A compressor's folded sheet base stands on two supports above a round receiver. This part lies crosswise between them, once at the front and once at the rear.

- Datum: the base's centre plane and its end face.
- Above: the base is 620 mm wide. Its end flange and the 30 mm lips along its sides stand on this part.
- Below: flat support tops, from 189 to 299 mm on each side. Their 14 mm holes, for M10, lie 266 mm from the centre and 30 mm from the end face. Between the supports the receiver's crown is 4 mm lower.
- At the rear, door hinge lugs 5 mm thick butt against both ends, 303 mm from the centre. They span 31.5 to 57.5 mm from the end face.
- Load: an estimated 290 kg on two bars, so 1,420 N each.
- One part for both places, 800 a year.

I use a plain flat of S235, 606 x 60 x 5 mm, cut by laser. The receiver's crown lies 4 mm below the supports, so a straight bar passes over it without a crank.

- **Length:** its ends lie 303 mm from the centre, where the hinge lugs meet them.
- **Width:** the lugs reach 57.5 mm in from the base's end, so 60 mm backs them over their whole width.
- **Thickness:** 5 mm, like the lugs, so both faces are flush at the welds.
- **Holes:** two of 10 mm, 266 mm from the middle, take M10 studs that are plug-welded. Nothing stands above the bar, and the base sits flat on it.

Strength does not set the section. The base's side lips overlap the supports' flat tops by 299 - 280 = 19 mm, so the bar is mostly squeezed, with about 1,420 / (2 × 19 × 60) = 1.2 / 2 = 0.6 MPa. It is symmetrical, and one part serves front and rear.

CAD program (OpenSCAD, mm):

```openscad
// Base bar. The origin is the middle of its underside, 30 mm in from the base's end face.

$fn = 96;

M10 = [10, 1.5];
BAR_L = 606;
BAR_W = 60;
BAR_T = 5;
STUD_X = 266;
eps = 0.01;

difference() {
    translate([-BAR_L / 2, -BAR_W / 2, 0])
        cube([BAR_L, BAR_W, BAR_T]);
    for (s = [1, -1])
        translate([s * STUD_X, 0, -eps])
            cylinder(d = M10[0], h = BAR_T + 2 * eps);
}
```
